Plastic creeps under a tight screw. On this tracked carrier M8 screws clamp plastic parts in two places, and this part takes the clamping force past the plastic in both.

- Four sit in an antenna block, between a steel pad and a 16 mm washer.
- Eighteen sit in the toothed stars of two sprockets, between metal discs.
- In both places the plastic is 35 mm thick at the screw, and its hole is 13 mm.
- Clamping force: 4 kN per screw.
- In the sprocket each one also passes up to 305 N sideways into the plastic.
- Wet and muddy.
- 2,200 a year for the two uses together.

One plain tube serves both places, since hole and thickness are the same. It is S235, 12.7 mm outside and 9.5 mm bore, faced to 35 mm on a lathe and zinc-plated. Facing matters: if it were short, the plastic would take the clamp and the screw would loosen.

The outside fits the 13 mm hole with 0.15 mm all round, and the M8 screw passes freely. Against the plastic, 305 N over 12.7 x 35 mm is only 0.7 MPa, much gentler than a bare screw thread.

The ends are chamfered 0.5 mm inside and out so that they enter cleanly. That leaves a ring face of 21 mm², where 4 kN makes 191 MPa against a yield of 235. This face is the limit, so the screws need a set torque.

CAD program (FreeCAD, mm):

```python
"""Mount sleeve."""

import FreeCAD as App
import Part
from FreeCAD import Vector

LEAD_IN = 0.5
GUIDE_GAP = 35
LIMITER_D = 12.7
LIMITER_BORE = 9.5
LIMITER_LONG = GUIDE_GAP


def spacer(d, bore, length):
    outside = Part.makeCylinder(d / 2, length)
    piece = outside.cut(Part.makeCylinder(bore / 2, length))
    # a lead-in on each end, outside and in the bore
    rims = [e for e in piece.Edges if isinstance(e.Curve, Part.Circle)]
    return piece.makeChamfer(LEAD_IN, rims)


result = spacer(LIMITER_D, LIMITER_BORE, LIMITER_LONG)
Part.show(result)
```
